When the fingers of a prosthetic hand close, this part pushes the thumb round to meet them.
- It joins two parallel pins, 4.96 mm in diameter and 36.5 mm apart, and turns on both.
- At the thumb it runs against a collar 8 mm in diameter, and a clip holds it from the other side.
- At the fingers it lies in a pocket 6.2 mm deep, beside a hub of 5 mm radius whose axis is 12 mm from the pin. Beyond the pin the pocket ends at a wall, of 16.6 mm inner radius about the same axis. At full opening the link's middle line passes 8.1 mm from that axis.
- Push along its length: 370 N in a full pinch, and twice that if the hand is forced.
- At full opening a rubber stop presses sideways on its edge with about 240 N, 22.5 mm from the finger pin.
- It is greased and works under a glove; 1,200 a year.

Pushing is the easy load: 740 N on a 5.6 by 5 mm section is 26 MPa. The stop bends the link harder. Of its 240 N, 148 N goes to the thumb's pin, 14 mm away, which gives 2,070 N mm on 26 mm³, or 80 MPa. Plain C45 is enough, laser-cut and blackened.

The 5 mm thickness fits the pocket and keeps the pressure on the pins at 740 / (5 × 5) = 30 MPa. Both holes are reamed to 5 mm, which gives the pins 0.04 mm of play.

The eyes differ. The thumb's is 9.4 mm, so that the 8 mm collar has a full face to run on. The finger's is 8 mm and passes the hub with 3 mm to spare, but the wall with only 16.6 - 12 - 4 = 0.6 mm; an eye of 9.4 mm would strike it. The link can't be wider either: at full opening its straight edge clears the hub by 8.1 - 2.8 - 5 = 0.3 mm. Fillets of 3 mm lead both into straight edges, one of which meets the stop.

The part in CadQuery (millimetres):

```python
"""Link. The thumb's pin is at the origin and the finger's at x = 36.5; z = 0 is the middle of the thickness."""

import cadquery as cq

LINK_LENGTH = 36.5
LINK_T = 5
LINK_W = 5.6
LINK_EYES = (9.4, 8)
LINK_PIN = 5
KNUCKLE_PIN = LINK_PIN
LINK_HOLES = [((0, 0), LINK_PIN), ((LINK_LENGTH, 0), KNUCKLE_PIN)]


def disc(spot, d):
    return cq.Workplane("XY").center(*spot).circle(d / 2).extrude(LINK_T / 2, both=True)


link = cq.Workplane("XY").box(LINK_LENGTH, LINK_W, LINK_T).translate((LINK_LENGTH / 2, 0, 0))
for (spot, _), eye in zip(LINK_HOLES, LINK_EYES):
    link = link.union(disc(spot, eye))

link = (
    link.edges("|Z")
    .filter(lambda e: abs(abs(e.Center().y) - LINK_W / 2) < 1e-6)
    .fillet(3)
)

for spot, d in LINK_HOLES:
    link = link.cut(disc(spot, d))

result = link
```
